A lid is needed for the front of a three-armed gripper body, to clamp a rubber gasket over the jaw slots against coolant outside and 0.5 bar of purge air inside. It lies on a narrow step in a star-shaped recess whose arms are 31 mm wide and end 33.1 mm from the axis at the end caps, which rise 1.5 mm above the step; between the arms the recess has flat walls 25.2 mm from the axis with 10 mm corners. Nine M2.5 screws hold it, two in each arm at 28 mm out and 10.6 mm either side of the centreline and three between the arms at 10 mm radius, and it must clear 6 mm pins at 17.8 mm radius and 11 mm wide screw pockets at 28 mm, both between the arms; 500 a year, up to 130 °C.

A flat lid with many openings and no bends suits laser cutting, which needs no tool for 500 a year. I take 5052-H32 sheet, tumble it to take off the burrs, and anodise it black against the coolant.

At 1.5 mm it ends flush with the caps. The outline follows the recess with 0.1 mm of room all round, so the lid drops in and needs no other location.

The screw holes are 2.9 mm. Openings of 7.3 mm clear the pins, and 11 mm notches follow the edges of the screw pockets. Between each pin opening and its notch a strip of 1.05 mm remains, the thinnest place in the sheet.

Sheet this thin dishes if the screws are pulled hard against rubber. They are therefore tightened only lightly, from the middle outward.

The part in OpenSCAD (millimetres):

```openscad
// Front cover.

$fn = 96;

ARMS = [0, 120, 240];
SIDES = [60, 180, 300];  // between the arms
ARM_W = 35;
ARM_R = 33.1;
WALL_R = 27.2;  // outside of the gripper body between two arms; the wall of the lid's recess lies RIM_W further in
WALL_CORNER = 8;
RIM_W = 2;
SCALLOP_D = 10.2;
SCALLOP_MOUTH = 0.4;
MOUNT_R = 28;
STAR_R = 17.8;  // bores for the pins of the optional pressure star
COVER_T = 1.5;
COVER_PLAY = 0.1;
COVER_HOLE_D = 7.3;
COVER_NOTCH_D = SCALLOP_D + 2 * SCALLOP_MOUTH;
COVER_SCREW_HOLE_D = 2.9;  // M2.5, ISO 273, medium
COVER_SCREW_AT = [28, 10.6];
COVER_INNER_SCREW_R = 10;

function turned(x, y, angle) =
    [x * cos(angle) - y * sin(angle), x * sin(angle) + y * cos(angle)];

function polar(r, angle) = turned(r, 0, angle);

COVER_SCREWS = concat(
    [for (a = ARMS, side = [-1, 1]) turned(COVER_SCREW_AT[0], side * COVER_SCREW_AT[1], a)],
    [for (a = SIDES) polar(COVER_INNER_SCREW_R, a)]
);
MOUNT_HOLES = [for (a = SIDES) polar(MOUNT_R, a)];
STAR_HOLES = [for (a = SIDES) polar(STAR_R, a)];

// Corners of three arms with a flat wall between each two.
function star_corners(width, wall_r, reach) =
    let (half = width / 2, root = 2 * wall_r - half / tan(30))
    [for (a = ARMS, p = [[root, -half], [reach, -half], [reach, half], [root, half]])
        turned(p[0], p[1], a)];

module star(inset = 0, reach = ARM_R) {
    corner = WALL_CORNER + inset;
    // rounds only the inner corners, at the roots of the arms
    offset(r = -corner)
        offset(delta = corner)
            polygon(star_corners(ARM_W - 2 * inset, WALL_R - inset, reach));
}

module holes(d, places) {
    for (p = places)
        translate(p)
            circle(d = d);
}

module cover() {
    linear_extrude(height = COVER_T)
        difference() {
            star(RIM_W + COVER_PLAY, ARM_R - COVER_PLAY);
            holes(COVER_NOTCH_D, MOUNT_HOLES);
            holes(COVER_HOLE_D, STAR_HOLES);
            holes(COVER_SCREW_HOLE_D, COVER_SCREWS);
        }
}

cover();
```
